Design the axle on which a belt roller turns between two fixed side plates.

- The plates' inner faces are 60 mm apart and carry powder coat. The roller must go in between them as a finished unit.
- An M10 bolt passes through both plates and the axle, and draws the plates together.
- The roller runs on two 6203 bearings (17 × 40 × 12 mm). Their facing sides are 26 mm apart, centred between the plates.
- The inner rings must not creep on the axle.
- Worst radial load: 4.1 kN, shared by the two bearings.
- Wet and gritty surroundings; the bearings have their own seals.
- Needed: 1200 a year.

The axle is a spacer as much as a shaft: the bolt clamps it by its ends, so the plates can't pinch the roller. I turn it from free-cutting steel, because it is all diameters and shoulders and the stress is low.

It is 59.7 mm long, which leaves 0.3 mm for the coat when the unit slides in. The bore is 10.5 mm for the M10 bolt. The seats are 17.01 mm, a light press in the bearings' 17 mm bores. Between them a 22 mm shoulder, 26 mm long, sets the bearings' spacing and bears on the inner rings only. Both ends have 0.5 mm chamfers to start the bearings.

Each bearing's 2.05 kN acts 11 mm from a plate. That gives 22.6 N m on a 17 mm tube with a 10.5 mm bore, or about 55 MPa.

The model, in CadQuery:

```python
"""Roller axle."""

import cadquery as cq

CLEAR = {3: 3.4, 4: 4.5, 5: 5.5, 6: 6.6, 8: 8.5, 10: 10.5, 12: 12.5}  # clearance holes
LEAD_IN = 0.5
SLIP = 0.3
TRACK_GAP = 60
ROLLER_W = 50
B6203 = (17, 24.4, 40, 12)
BEARING_SPAN = ROLLER_W - 2 * B6203[3]
AXLE_FIT = 17.01
AXLE_SHOULDER = 22


def bush(d, bore, length, edge=LEAD_IN):
    """A turned ring on z = 0, with broken edges."""
    ring = cq.Workplane("XY").circle(d / 2).circle(bore / 2).extrude(length)
    if edge:
        ring = ring.edges("%CIRCLE").chamfer(edge)
    return ring


length = TRACK_GAP - SLIP

sleeve = bush(AXLE_FIT, CLEAR[10], length)
axle = (
    cq.Workplane("XY")
    .circle(AXLE_SHOULDER / 2)
    .circle(CLEAR[10] / 2)
    .extrude(BEARING_SPAN / 2, both=True)
    .union(sleeve.translate((0, 0, -length / 2)))
)

result = axle
```
